- Stops a robot's cargo door in its shut position, by way of a stick-on rubber buffer, 10 in diameter and 3 high.
- Datum: robot's middle plane (x), y rearward, floor (z).
- Bay's left wall: 1.2 mm stainless, inner face at x = -160, with two M4 nuts at y = 104 and 118, z = 640.
- The shut door presents a flat pad at y = 141, 14 wide and 24 high, centred on x = -150, z = 640.
- The door's hinge is on the far side, at x = 174.
- Load: 80 N forward on the buffer, if someone pushes the door's free edge.
- Parcels slide past, so it should stand out little and catch nothing.
- Yearly need: 100.

The buffer's seat must lie at 141 - 3 = 138. I make a small bracket: a 4 mm plate along the wall that thickens to 15 mm at its rear end, where the buffer sits centred 8 mm off the wall. A sloping flank joins the two, and the upright edges facing the bay are rounded 1.5, so a parcel that already slides on the plate glides over the thick end on its way out.

On its way in, a parcel that hugs the wall would run into a bare seat, a square step of 15 mm that faces the doorway. So the thick end has two ramps, one above and one below the door's pad, each 6 high and 3 clear of the pad. They stand 15 off the wall as far back as y = 142, past the buffer, and fall to the wall at y = 153, just short of its edge at 154. The shut door leaves room there back to y = 160. Only a packet under 30 thick that comes in along the wall, on a stack of just this height, can still pass between the ramps and run into the seat; it has to be eased off the wall by hand.

On its way out, such a parcel first meets the plate's front end. Cut off straight, this would be a step of 4 mm, of which 2.5 stay square beside the rounding, and could catch too. So it starts at y = 90 and rises from the wall to the plate's 4 mm at y = 96.

PA12, laser sintered, suits 100 small blocks a year and does not scratch the goods.

It is 42 high: the 24 of the door's pad, and on either side of that a gap of 3 and a ramp of 6. Two 4.5 holes match the wall's nuts. The weakest section is the plate at the rear hole. There, 80 N acting 6 mm off its middle gives 480 N mm on (42 - 4.5) x 4² / 6 = 100 mm³, or 4.8 MPa, and direct pressure adds 0.5. That is far below what PA12 carries. The wall gives no help here, as the push tends to lift the thick end off it; the screws hold it down.

The part in FreeCAD (millimetres):

```python
"""Door stop."""

import FreeCAD as App
import Part
from FreeCAD import Vector

CLEAR = {2.5: 2.9, 3: 3.4, 4: 4.5, 5: 5.5, 6: 6.6, 8: 9}  # clearance holes
BUFFER_AT = (-152, 138, 640)
BUFFER_SCREW_Y = (104, 118)
BUFFER_SEAT = 24
BAY_W = 320
LUG_T = 4  # printed walls under screw heads
FRONT_SLOPE = 6  # lifts parcels onto the plate on their way out
RAMP_H, RAMP_PLAY = 6, 3  # ramps above and below the door's pad lead parcels in past the seat
RAMP_Y = (142, 153)  # where they begin to fall, and where they meet the wall


def prism(points, z, height):
    """An upright prism on the outline given by its (x, y) corners."""
    corners = [Vector(px, py, z) for px, py in points]
    return Part.Face(Part.makePolygon(corners + corners[:1])).extrude(Vector(0, 0, height))


def upright(shape):
    return [e for e in shape.Edges if e.BoundBox.ZLength > 1]


(x, y, z), wall, front = BUFFER_AT, -BAY_W / 2, BUFFER_SCREW_Y[0] - 8
half = BUFFER_SEAT / 2 + RAMP_PLAY + RAMP_H

plan = [(wall, front - FRONT_SLOPE), (wall + LUG_T, front), (wall + LUG_T, y - 15), (x + 7, y - 7), (x + 7, y), (wall, y)]
stop = prism(plan, z - half, 2 * half)
stop = stop.makeFillet(1.5, [e for e in upright(stop) if e.CenterOfMass.x > wall + 0.1])

ramps = []
for bottom in (z - half, z + half - RAMP_H):
    ramp = prism([(wall, y - 4), (x + 7, y - 4), (x + 7, RAMP_Y[0]), (wall, RAMP_Y[1])], bottom, RAMP_H)
    corner = Vector(x + 7, RAMP_Y[0], bottom + RAMP_H / 2)
    ramps.append(ramp.makeFillet(1.5, [e for e in upright(ramp) if e.CenterOfMass.distanceToPoint(corner) < 0.1]))
stop = stop.fuse(ramps).removeSplitter()

holes = [Part.makeCylinder(CLEAR[4] / 2, LUG_T, Vector(wall, at, z), Vector(1, 0, 0)) for at in BUFFER_SCREW_Y]
result = stop.cut(holes)
Part.show(result)
```
